Each washing module of a wafer cleaner has its valves under its deck, on one panel that is fitted out on the bench and then hung in the frame.

Datum: midway between the two hanging screws, x to the side, z up.

- Hangs on a frame rail by M6 screws at x = ±260, z = 0. The rail's face reaches from z = -20 to 29, where the deck begins.
- Posts stand at x = ±417.
- A partition 50 mm behind the panel bars access from the rear.
- Units on the front, each with two M4 screws in a level row: four-valve block (-282 and -98, z = -116); jet valve (261 and 319, -116), body to x = 325; solenoid island (-72 and 92, -61); regulator (±44, -196); diverter (145 and 235, -246), foot to z = -274.
- The units weigh about 5 kg together.
- Splashes of water and glycol ether.
- 24 a year.

Once the panel hangs in the machine, no hand gets behind it. A valve must still come off from the front, so its screws need threads in the panel and not nuts. That sets the thickness: 4 mm gives M4 nearly six turns.

The panel is a flat 304 sheet, laser cut with all its holes, then tapped and passivated. One cutting program places all ten M4 holes, so nothing is marked out by hand. It has no bends. Sheet and units together weigh about 7 + 5 kg, and two M6 screws through plain 6.6 mm holes carry that easily.

It measures 680 x 326 mm. Sideways it reaches x = ±340, which backs the jet valve's body to 325 and stays 77 mm clear of the posts. Downward it ends at z = -306, below the diverter's foot. Its top edge at z = 20 lies 9 mm under the deck. The upper 40 mm rest against the rail, and the remainder hangs free in front of the partition.

The model, in FreeCAD:

```python
"""Valve panel. Here z counts from the floor: the datum midway between the hanging screws lies at z = 756."""

import FreeCAD as App
import Part
from FreeCAD import Vector


def both(half, about=0):
    """The two places that lie half to each side."""
    return (about - half, about + half)


def grid(us, vs):
    return [(u, v) for u in us for v in vs]


def shifted(points, du=0, dv=0):
    return [(u + du, v + dv) for u, v in points]


CLEAR = {3: 3.4, 4: 4.5, 5: 5.5, 6: 6.6, 8: 9, 10: 11, 12: 13.5, 16: 18}
TUBE = 50
SKIM = 1  # milled off the rail's top once the frame is welded
DECK_Z, DECK_T = 800, 15  # top of the spin modules' decks
DECK_RAIL_Z = DECK_Z - DECK_T - TUBE + SKIM
VALVE_PANEL_SCREWS = grid(both(260), [DECK_RAIL_Z + 20])
VALVE_PANEL_T, VALVE_Z = 4, 640
VALVE_HOLES, JET_VALVE_HOLES, DIVERTER_HOLES, ISLAND_HOLES, REGULATOR_HOLES = (grid(both(half), [0]) for half in (92, 29, 45, 82, 44))
PROCESS_VALVES, JET_VALVE, DIVERTER, ISLAND, REGULATOR = (-190, VALVE_Z), (290, VALVE_Z), (190, 510), (10, 695), (0, 560)


def block(u, v, t, r):
    """A plate in XZ, t thick along +y, with its corners rounded."""
    plate = Part.makeBox(u[1] - u[0], t, v[1] - v[0], Vector(u[0], 0, v[0]))
    corners = [e for e in plate.Edges if e.BoundBox.YLength > t / 2]
    return plate.makeFillet(r, corners)


def holes(d, t, at):
    return [Part.makeCylinder(d / 2, t, Vector(x, 0, z), Vector(0, 1, 0)) for x, z in at]


VALVE_MOUNTS = ((VALVE_HOLES, PROCESS_VALVES), (DIVERTER_HOLES, DIVERTER), (ISLAND_HOLES, ISLAND), (REGULATOR_HOLES, REGULATOR))
VALVE_SCREWS = [screw for pattern, place in VALVE_MOUNTS for screw in shifted(pattern, *place)]


def make_valve_panel():
    panel = block(both(340), (450, DECK_RAIL_Z + 40), VALVE_PANEL_T, r=8)
    drills = holes(CLEAR[6], VALVE_PANEL_T, VALVE_PANEL_SCREWS)
    drills += holes(4, VALVE_PANEL_T, VALVE_SCREWS + shifted(JET_VALVE_HOLES, *JET_VALVE))
    return panel.cut(drills)


result = make_valve_panel()
Part.show(result)
```
